Two cables, 1.8 mm thick, lie side by side in an open groove along the back of a gimbal's cranked aluminium arm. Something must keep rain out of the groove and of the motor hubs at its ends, yet come out by hand for repairs.

Coordinates are (out, up) in mm, from where the arm's two axes cross.
- The groove is 5 mm wide. Its floor runs level at 64.5 up to (32, 64.5), slants to (58, 32), then drops.
- The arm's back runs level at 69 from the first hub to (34, 69), slants to (63, 32.5), then drops. Both outer corners have a 6 mm radius.
- The first hub's rim is at 18.5 out and its top at 70 up. The cover may reach 4 mm into the hub.
- The second hub's bore begins at 13 up.
- The cables must not be pinched.

150 a year; outdoors, in sun and frost.

A soft strip that is wider than the groove holds itself in and seals along both walls. I cut it from 6 mm EPDM sheet, so it is squeezed by 1 mm in the 5 mm groove. EPDM stands sun and frost, and no screws or adhesive are needed.

The strip is cut to the arm's cranked shape, not bent into it, so it has no urge to spring out at the corners. Its inner edge stays 2.4 mm above the groove's floor, which leaves 0.6 mm over the cables. Its outer edge follows the arm's back, with the same 6 mm radii, and the strip is about 2 mm deep between them.

At the first hub a block 4 mm long rises to the hub's top at 70 mm and closes the opening there. At the other end the strip runs down to the bore at 13 mm, so the second hub is closed too.

The part in CadQuery (millimetres):

```python
"""Groove strip. Flat: x runs out and y up from where the arm's two axes cross, and z across the groove from one face of the strip. It is pressed into the groove, and closes both hubs against rain."""

import math
import cadquery as cq

PLATE = 2
YAW_X = -131
GIMBAL_Z = 166  # height of the roll axis, from which the strip's heights are counted
DAMPER_H = 11
CRADLE_Z = 259
CARRIER_Z = CRADLE_Z + PLATE + DAMPER_H
CAN_H, CAN_BORE = 16, 26
GM_D = 37
GM_LEN = 20
GM_BOARD_GAP = 4
GM_BOARD_T = 1
YAW_BACK = CARRIER_Z - CAN_H
ROLL_BACK = -78
ROLL_HUB = 10
STRIP_T, STRIP_UP = 6, 2.4  # a rubber strip closes the yaw arm's groove above the harness
YAW_TOP = YAW_BACK - GM_LEN - GIMBAL_Z
ROLL_FACE = ROLL_BACK - YAW_X + ROLL_HUB
YAW_ARM_BACK = [(0, YAW_TOP - 1), (34, YAW_TOP - 1), (ROLL_FACE, 32.5), (ROLL_FACE, 10)]
GROOVE_X = ROLL_BACK - YAW_X + GM_BOARD_GAP + GM_BOARD_T  # the groove opens into the roll hub behind the axis board
YAW_GROOVE = [(0, YAW_TOP - 5.5), (32, YAW_TOP - 5.5), (GROOVE_X, 32), (GROOVE_X, 10)]


def over_groove(up):
    """A line so far above the floor of the yaw arm's groove, from the yaw hub to the roll hub's bore."""
    _, (x1, z1), (x2, z2), _ = YAW_GROOVE
    slope = math.atan2(z1 - z2, x2 - x1)
    return [(GM_D / 2 - 4, z1 + up), (x1 + up * math.tan(slope / 2), z1 + up), (x2 + up, z2 + up * math.tan(math.pi / 4 - slope / 2)), (x2 + up, CAN_BORE / 2)]


r, (_, knee, heel, _) = GM_D / 2, YAW_ARM_BACK
plan = [*over_groove(STRIP_UP), (ROLL_FACE, CAN_BORE / 2), heel, knee, (r, knee[1]), (r, YAW_TOP), (r - 4, YAW_TOP)]

result = (
    cq.Workplane("XY")
    .polyline(plan)
    .close()
    .extrude(STRIP_T)
    .edges("|Z")
    .filter(lambda e: min(math.dist((e.Center().x, e.Center().y), corner) for corner in (knee, heel)) < 0.1)
    .fillet(6)
)
```
